- Holds a wire clamp's pivot above a tank lid; two per lid, so 6,000 a year.
- Datum: the pivot's axis.
- Wire: 5.5 mm, turning through about 200°. The ear is threaded along it past bends of 11 mm centre-line radius before it meets the lid.
- Lid: 2 mm 304 stainless with a domed top of 226 mm radius, its highest point 20 mm below the axis. The ear stands upright on it, square to the axis, its inner face 28 mm from the lid's centre.
- Load: 160 N, pulling the lid up.
- Lid and ears leave the tank tipped, through a 79 by 95 mm oval mouth, so the ear must be narrow.
- Often wet, and handled daily.

The load is small: 160 N on a 5.5 mm wire in 2 mm sheet bears with 15 MPa. The thickness follows the lid's instead, so that both edges melt alike in the weld. I cut the ear flat from 2 mm 304 and tumble it, because fingers touch it.

The hole is 6 mm. Half a millimetre of play lets the wire turn freely and lets the ear slide round the 11 mm bends. A 9 mm radius around it leaves 6 mm of metal.

From there the sides run straight to a base only 20 mm long, narrow enough to clear the mouth when the lid is tipped. The base is an arc that follows the dome at 28 mm from its centre, so the weld has at most 0.3 mm of gap to fill.

CAD program (OpenSCAD, mm):

```openscad
// Ear. Its base follows the lid's crown.

$fn = 96;

LID_T = 2;  // the lid's thickness
LID_CROWN_R = 226;  // the radius of its domed top
LID_Z = 509;
EAR_X = 28;
EAR_BASE = 20;  // narrow enough to clear the lip when the lid is tipped out
EAR_R = 9;
EAR_HOLE = 6;
EAR_T = LID_T;
BAIL_Z = 529;

crown = sqrt(pow(LID_CROWN_R, 2) - pow(EAR_X, 2));
drop = BAIL_Z - LID_Z + LID_CROWN_R - sqrt(pow(crown, 2) - pow(EAR_BASE / 2, 2));
base_mid = LID_Z - BAIL_Z - LID_CROWN_R + crown;
lean = atan2(-drop, EAR_BASE / 2) + acos(EAR_R / norm([EAR_BASE / 2, drop]));

// Points of an arc about [0, y], from angle a to angle b in n steps
function arc(y, r, a, b, n) = [
    for (i = [0:n])
        let (t = a + (b - a) * i / n)
        [r * cos(t), y + r * sin(t)]
];

module ear() {
    base_half = asin(EAR_BASE / 2 / crown);

    linear_extrude(EAR_T)
        difference() {
            polygon(concat(
                arc(base_mid - crown, crown, 90 + base_half, 90 - base_half, 16),
                arc(0, EAR_R, lean, 180 - lean, 48)
            ));
            circle(d = EAR_HOLE);
        }
}

ear();
```
